Rear end block of an air cylinder, with port and speed valve. Depths count from its inner face.

- Tube: 23.95 mm pilot, 3.2 deep; 1 mm O-ring cord on a 22.5 root.
- Piston: a 16 mm pad lands on the seat's floor with 2.3 kN; a 9.5 mm hub reaches 1.5 beyond.
- Side: 1/4 NPT fitting, 10.0 deep at most. No taper threads can be cut.
- Top: needle body, 5/16-32, 6.1 long, 9.5 mm hexagon; 1 mm cord on a 6.9 root under the hexagon. The needle shuts a 1.6 mm hole 10.66 below the hexagon.
- Check: 3 mm ball; M5 x 0.5 retainer with 4.3 mm nose, occupying depths 3.7 to 7.5. Air enters past the ball, leaves only past the needle.
- Rear: four 4.8 mm tie rods on a 25.4 square; their 6.5 mm nut sleeves enter 6.4.
- Proof 15 bar; 40 mm square at most; 1,000 yearly.

Most of this block is air passages, so I lay those out first. It is sawn from 34.9 mm square free-cutting steel bar, milled, cross-drilled in a jig and zinc plated.

The port is straight 1/4-18 NPSF, with 10.2 mm of thread in an 11.5 mm pocket. That leaves 0.96 mm to the 10 mm air way on the axis, which also clears the hub by 0.25 mm all round. A 2 mm drilling climbs at 35° from the pocket's floor to the gallery under the needle body. It enters through the port's mouth, so nothing needs plugging.

The gallery's floor holds the 1.6 mm needle seat. Its side opens through a 2 mm seat to the ball, with a step at 7.5 mm for the retainer. A 0.8 mm vee in the tube seat's floor joins the check's hole to the air way, so air gets under a landed pad.

O-ring bores of 24 and 8.4 mm squeeze the cord by a quarter. The sleeve holes are 6.7 mm across and 7.5 mm deep.

The model, in CadQuery:

```python
"""Cap."""

import cadquery as cq
from math import cos, radians, sin, tan

INCH = 25.4
EDGE = 0.3  # broken edges and the mouths of holes
DRILL_POINT = 118
PORT_THREAD = 13.44
BODY_THREAD = 7.94
BODY_DRILL = 7.15
CHECK_THREAD = 5
CHECK_DRILL = 4.5
BLOCK, BLOCK_R = 1.375 * INCH, 0.4  # cold-drawn square bar and its corner
HALF = BLOCK / 2
CAP_L = 29
PORT_AT = 14.5  # port and needle
PORT_DEPTH, PORT_THREAD_L, PORT_RELIEF_D = 11.5, 10.2, 13.6
RECESS_D, RECESS_DEPTH = 24, 3.2  # seat of the tube
LEAD_IN, VALVE_LEAD_IN, LEAD_ANGLE = 0.6, 0.4, 30  # where a seal enters a bore
CORE_D, CORE_DEPTH = 10, 16.5  # air way on the axis, blind in the cap
FEED_D, FEED_ANGLE, FEED_Z, FEED_L = 2, 35, 4.8, 8  # from the port's floor up to the gallery
FEED_SPOT_D, FEED_SPOT_Z = 3.2, 4.1  # cone on whose flank that drilling starts
DIMPLE_D, DIMPLE_DOWN = 3.2, 9.2  # marks the cap
NEEDLE_Y = 2
SPOT_D, SPOT_DEPTH = 12.7, 0.3
BODY_Z = HALF - SPOT_DEPTH
BOSS_D, BOSS_DEPTH = 8.4, 1.5  # gland of the body's O-ring
BODY_TAPPED = 7.4
SEAT_D, SEAT_Z = 1.6, 6.5  # floor of the gallery
CHECK_Z, CHECK_D = 8.3, 3.7  # ball chamber
CHECK_SEAT_D, CHECK_SEAT_AT, CHECK_TAPPED = 2, 10.1, 6.7
VENT_DEPTH = 0.8  # right-angled vee that lets air under the shock pad
RETAINER_AT, RETAINER_L = RECESS_DEPTH + 0.5, 3.8
CHECK_STEP = RETAINER_AT + RETAINER_L
TIE_SQUARE = INCH
TIE_HOLE = 5.1
SLEEVE_HOLE, SLEEVE_DEPTH = 6.7, 7.5  # depth from the rear face
CAP = -1


def half_section(*corners, plane):
    """Half of a round piece's section, from (diameter, height) corners."""
    return cq.Workplane(plane).polyline([(d / 2, z) for d, z in corners]).close()


def point_depth(d):
    """Length of a drill's point."""
    return d / 2 / tan(radians(DRILL_POINT / 2))


def drilled(d, depth):
    """Wall and point of a blind drilled hole."""
    return (d, depth), (0, depth + point_depth(d))


def countersunk(d):
    """Mouth of a hole, broken at 45 degrees."""
    return (d + 2 * EDGE, 0), (d, EDGE)


def lead_in(d, depth, length=LEAD_IN, angle=LEAD_ANGLE):
    """Cone that leads a seal into a bore."""
    return (d + 2 * length * tan(radians(angle)), depth), (d, depth + length)


def stepped_hole(mouth, way, *wall):
    """Solid of a hole to cut, along way from mouth; wall lists (diameter, depth)."""
    across = cq.Plane(mouth, normal=way).xDir
    plane = cq.Plane(mouth, xDir=across, normal=across.cross(cq.Vector(way)))
    floor = [(0, wall[-1][1])] if wall[-1][0] else []
    return half_section((0, wall[0][1]), *wall, *floor, plane=plane).revolve(360, (0, 0, 0), (0, 1, 0))


def tie_places():
    return [(a * TIE_SQUARE / 2, b * TIE_SQUARE / 2) for a in (-1, 1) for b in (-1, 1)]


def feed_line(way):
    """Start, on the port's floor, and direction of the drilling to the gallery."""
    return (way * PORT_AT, PORT_DEPTH - HALF, FEED_Z), (0, cos(radians(FEED_ANGLE)), sin(radians(FEED_ANGLE)))


def valve_block(way, length):
    """Block with tube seat, port, needle cavity and ball check; way is the sign of x from the inner face into the block."""
    inward = (way, 0, 0)
    block = (
        cq.Workplane("YZ")
        .rect(BLOCK, BLOCK)
        .extrude(way * length)
        .edges("|X")
        .fillet(BLOCK_R)
        .faces("|X")
        .edges()
        .chamfer(EDGE)
    )
    # Tube seat and the air way on the axis, whose edge is broken under the shock pad
    block = block.cut(stepped_hole((0, 0, 0), inward, *lead_in(RECESS_D, 0), (RECESS_D, RECESS_DEPTH)))
    block = block.cut(stepped_hole((way * RECESS_DEPTH, 0, 0), inward, *countersunk(CORE_D), *drilled(CORE_D, CORE_DEPTH - RECESS_DEPTH)))
    # Port for a 1/4 NPT fitting, ending in a thread relief on the floor of a blind pocket
    block = block.cut(stepped_hole(
        (way * PORT_AT, -HALF, 0), (0, 1, 0), *countersunk(PORT_THREAD),
        (PORT_THREAD, PORT_THREAD_L), (PORT_RELIEF_D, PORT_THREAD_L), (PORT_RELIEF_D, PORT_DEPTH)))
    # Drilling from the pocket to the gallery
    block = block.cut(stepped_hole((way * PORT_AT, PORT_DEPTH - HALF, FEED_SPOT_Z), (0, 1, 0), *drilled(FEED_SPOT_D, 0)))
    block = block.cut(stepped_hole(*feed_line(way), (FEED_D, -FEED_D / 2), *drilled(FEED_D, FEED_L)))
    # Spot face; under it O-ring gland, thread, gallery and needle seat
    block = block.cut(stepped_hole(
        (way * PORT_AT, NEEDLE_Y, BODY_Z), (0, 0, -1), (SPOT_D, -SPOT_DEPTH), (SPOT_D, 0),
        *lead_in(BOSS_D, 0, VALVE_LEAD_IN), (BOSS_D, BOSS_DEPTH), (BODY_THREAD, BOSS_DEPTH), (BODY_THREAD, BODY_TAPPED),
        (BODY_DRILL, BODY_TAPPED), (BODY_DRILL, BODY_Z - SEAT_Z), (SEAT_D, BODY_Z - SEAT_Z), (SEAT_D, BODY_Z - CORE_D / 4)))
    # Vent in the floor of the tube seat, from the air way to the check
    outward = cq.Vector(0, NEEDLE_Y, CHECK_Z)
    vent = (
        cq.Workplane(cq.Plane((way * RECESS_DEPTH, 0, 0), xDir=inward, normal=outward))
        .polyline([(0, -VENT_DEPTH), (VENT_DEPTH, 0), (0, VENT_DEPTH)])
        .close()
        .extrude(outward.Length)
    )
    block = block.cut(vent)
    # Thread and step for the retainer, ball chamber and seat, open to the gallery
    return block.cut(stepped_hole(
        (0, NEEDLE_Y, CHECK_Z), inward, *lead_in(CHECK_THREAD, RECESS_DEPTH, EDGE, 45), (CHECK_THREAD, CHECK_TAPPED),
        (CHECK_DRILL, CHECK_TAPPED), (CHECK_DRILL, CHECK_STEP), (CHECK_D, CHECK_STEP),
        (CHECK_D, CHECK_SEAT_AT - point_depth(CHECK_D - CHECK_SEAT_D)), (CHECK_SEAT_D, CHECK_SEAT_AT), (CHECK_SEAT_D, PORT_AT - SEAT_D)))


cap = valve_block(CAP, CAP_L)
# Tie rod holes, counterbored for the sleeve nuts
for y, z in tie_places():
    cap = cap.cut(stepped_hole(
        (-CAP_L, y, z), (1, 0, 0), *countersunk(SLEEVE_HOLE), (SLEEVE_HOLE, SLEEVE_DEPTH), (TIE_HOLE, SLEEVE_DEPTH),
        (TIE_HOLE, CAP_L - EDGE), (TIE_HOLE + 2 * EDGE, CAP_L)))
cap = cap.cut(stepped_hole((-PORT_AT, -HALF, -DIMPLE_DOWN), (0, 1, 0), *drilled(DIMPLE_D, 0)))

result = cap
```
